In a robot joint's brake, this lever passes the push of one small solenoid to both sides of a sliding plate, which must go down 2.5 mm without tilting; the solenoid starts with 1 N, and springs push back with up to 0.65 N. Take the shaft's axis and the deck as datum: two 2 mm pivot pins lie 43 mm behind the axis and 7 mm up, in ears whose inner faces are 28.8 mm to each side; the plate's tabs reach 29 mm to each side, level with the axis, and their tops go down to 4.4 mm; the solenoid's rod acts 34.5 mm to one side, ending at 14 mm. A wheel of 51 mm diameter spins between 7.3 and 8.8 mm up, a board lies 18.2 mm up, and 3,000 levers are needed a year.

The push comes from one side only, so the far end must not lag. I make a U from 2 mm DC01 sheet, laser cut, bent and zinc plated. Two arms run past the wheel, 1 mm clear of it, and a bridge 16 mm wide joins them at the pivots. Pressing the far tab with half the spring force twists the bridge by 0.33 N × 43 mm = 14 N mm, which lets that end lag by about 0.01 mm. The play in the pivot holes adds up to 0.1 mm, for the solenoid pushes outside the arms and rolls the lever on its pins. Together they tilt the plate by 0.1°, which does no harm: with the plate down, its catch pins stand 0.8 mm under the wheel.

Each arm ends in a nose of 3 mm radius that rolls on its tab as the lever tips by 3.3°. A pad bent outward from one arm lies under the solenoid's rod, as far from the pivots as the noses, so force and stroke pass one to one. The pivot holes are 2.1 mm, so the weak solenoid meets little friction.

The part in OpenSCAD (millimetres):

```openscad
// Large brake lever. The shaft's axis is z, and z = 0 lies 4 mm below the deck; the pivots lie toward -x, the solenoid toward +y.

$fn = 96;
eps = 0.01;

lever_y = 28.5;  // brake
pivot_x = -43;
bridge_w = 16;

PLATE = 2;
SLIDER_Z = 6.4;
PIVOT_D = 2;
PIVOT_PLAY = 0.1;
PIVOT_Z = 11;
LEVER_TOP = 18;
EAR_W = 5;

NOSE_R = 3;   // the lever's noses
PAD_OUT = 9;  // how far its pad reaches beyond the arm

back = pivot_x - EAR_W / 2;
top = LEVER_TOP - 2 * PLATE - 0.4;
flat = lever_y - 2 * PLATE;

function arc(r, from, to, steps = $fn / 4) =
    [for (k = [0 : steps]) let (a = from + (to - from) * k / steps) r * [cos(a), sin(a)]];

// Section of a leg bent from thin sheet with an inner radius of one thickness.
// The leg's outer face is at u, on that side of the flat, and it ends at top.
module bent_leg(u, side, t = PLATE) {
    translate([u - side * 2 * t, LEVER_TOP - 2 * t])
        scale([side, 1])
            polygon(concat(
                [[-eps, 2 * t]],
                arc(2 * t, 90, 0),
                [[2 * t, top - eps - LEVER_TOP + 2 * t], [t, top - eps - LEVER_TOP + 2 * t]],
                arc(t, 0, 90),
                [[-eps, t]]
            ));
}

module leg_along_x(x, width) {
    translate([x - width / 2, 0, 0])
        rotate([90, 0, 90])
            linear_extrude(width)
                children();
}

// Side view (x, z) of an arm of the lever, below its bend.
module lever_arm() {
    low = PIVOT_Z - 3.3;
    nose = SLIDER_Z + PLATE;
    polygon(concat(
        [[back, top], [back, low], [back + EAR_W, low]],
        [for (p = arc(NOSE_R, 225, 360, 36)) p + [0, nose + NOSE_R]],
        [[NOSE_R, top]]
    ));
}

difference() {
    union() {
        translate([back, -flat, LEVER_TOP - PLATE])
            cube([bridge_w, 2 * flat, PLATE]);

        for (side = [1, -1]) {
            leg_along_x(back + bridge_w / 2, bridge_w)
                bent_leg(side * lever_y, side);
            translate([0, side * (lever_y - PLATE / 2), 0])
                rotate([90, 0, 0])
                    linear_extrude(PLATE, center = true)
                        lever_arm();
        }

        // the solenoid presses here
        leg_along_x(0, 2 * NOSE_R)
            bent_leg(lever_y - PLATE, -1);
        translate([-NOSE_R, lever_y + PLATE, LEVER_TOP - PLATE])
            cube([2 * NOSE_R, PAD_OUT - PLATE, PLATE]);
    }

    translate([pivot_x, 0, PIVOT_Z])
        rotate([90, 0, 0])
            cylinder(d = PIVOT_D + PIVOT_PLAY, h = 2 * lever_y + 2, center = true);
}
```
